The pin that couples a tractor's lower link to an implement, pulled and refitted by the driver.

- Category 2 of ISO 730: 28 mm diameter
- It passes two plates, each 20 mm thick, with a 65 mm gap between them and holes of 28.4 mm; the link's ball sits in the gap
- 22 kN across the pin when the machine is lifted, 45 kN in jolts
- Must not slide out either way; no tools to remove it
- Must find its hole easily when the ball is slightly out of line
- Soil, rain and bare-metal wear; 40 a year

Bending decides the steel. With 45 kN in the middle and supports 85 mm apart, the moment is 956 Nm. On a 28 mm pin that is 444 MPa, which would bend structural steel. Tempered 42CrMo4 holds it.

The pin is turned from bar in one piece with its head, 40 mm across and 10 mm thick, which can't pass the plates. The shank crosses 105 mm of plates and gap. Beyond that, at 114 mm, a 10.5 mm cross hole takes a standard 10 mm linch pin with a snap ring, so no tool is needed. The hole lies outside the plates, where the pin carries no bending. The shank ends 16 mm beyond the hole's axis.

The tip tapers by 2 mm a side over 4 mm, to lead into a ball that isn't quite in line. Zinc plating keeps it from rusting into its holes; paint would scrape off at once.

The model, in CadQuery:

```python
"""Lower hitch pin."""

import cadquery as cq

HITCH_T = 20
HITCH_GAP = 65
HITCH_PIN = 28
LINCH_HOLE = 10.5
LINCH_AT = 9
LINCH_END = 16


def hitch_pin_profile(d, grip):
    length = grip + LINCH_AT + LINCH_END
    return [(0, -length), (d / 2 - 2, -length), (d / 2, 4 - length), (d / 2, 0), (20, 0), (20, 9), (19, 10), (0, 10)]


LOWER_GRIP = HITCH_GAP + 2 * HITCH_T

pin = (
    cq.Workplane("XZ")
    .polyline(hitch_pin_profile(HITCH_PIN, LOWER_GRIP))
    .close()
    .revolve(360, (0, 0), (0, 1))
)
linch_hole = (
    cq.Workplane("YZ", origin=(0, 0, -LOWER_GRIP - LINCH_AT))
    .circle(LINCH_HOLE / 2)
    .extrude(HITCH_PIN, both=True)
)

result = pin.cut(linch_hole)
```
